A servo motor is bolted to one side of an aluminium plate, and this part receives its four M5 screws on the other side; it moves with the motor when the belt is tensioned. Taking the motor's axis as datum, the screws are on a 70 mm circle at 45° to the horizontal. They reach 4.4 mm past the floor of a pocket that is 57.4 mm wide, 58.5 mm high and 5.2 mm deep with 4 mm corner radii. A cam in the plate, with a 9 mm head centred 33 mm below the datum, must be able to lift this part. A pulley flange of 44 mm has to pass through when the motor is taken off. Each screw is tightened to 5 Nm, about 5 kN. 400 are needed a year.

It is a flat plate with one large hole and four threads, so I laser-cut it from 5 mm S355, then drill and tap it in a jig and zinc plate it. At 5 mm it stays 0.2 mm below the pocket's rim.

Steel is needed for the threads. Only 4.4 mm engage, so 5,000 / (0.5 × π × 5 × 4.4) is about 145 MPa in shear, which would leave aluminium almost nothing spare.

The outline is 57 mm square. That leaves 0.2 mm at each side, so the pocket guides it and stops it turning, and 1.5 mm in height for the tensioning travel. Its lower edge is 28.5 mm below the axis, where the cam's head meets it at mid-travel. The 4 mm corners match the pocket. The screws lie close to them, with about 1.2 mm of metal outside each thread; the pocket allows no more. The 46 mm hole lets the pulley through with 1 mm all round.

CAD program (build123d, mm):

```python
"""Nut plate. Slides in its pocket with the motor, whose screws clamp the transmission plate between the two."""

import math
from build123d import *

NUT_PLATE_W, NUT_PLATE_R, NUT_PLATE_T, NUT_PLATE_BORE = 57, 4, 5, 46
MOTOR_PCD = 70
MOTOR_SCREW = 5
CORNERS = range(45, 360, 90)
MOTOR_SCREWS = [(MOTOR_PCD / 2 * math.cos(math.radians(a)), MOTOR_PCD / 2 * math.sin(math.radians(a))) for a in CORNERS]


def boss(d, z0, z1, mode=Mode.ADD):
    with Locations((0, 0, (z0 + z1) / 2)):
        Cylinder(d / 2, abs(z1 - z0), mode=mode)


def bore(d, z0, z1):
    boss(d, z0, z1, Mode.SUBTRACT)


with BuildPart() as plate:
    with BuildSketch():
        RectangleRounded(NUT_PLATE_W, NUT_PLATE_W, NUT_PLATE_R)
        Circle(NUT_PLATE_BORE / 2, mode=Mode.SUBTRACT)
    extrude(amount=NUT_PLATE_T)
    with Locations(*MOTOR_SCREWS):
        bore(MOTOR_SCREW, 0, NUT_PLATE_T)

result = plate.part
```
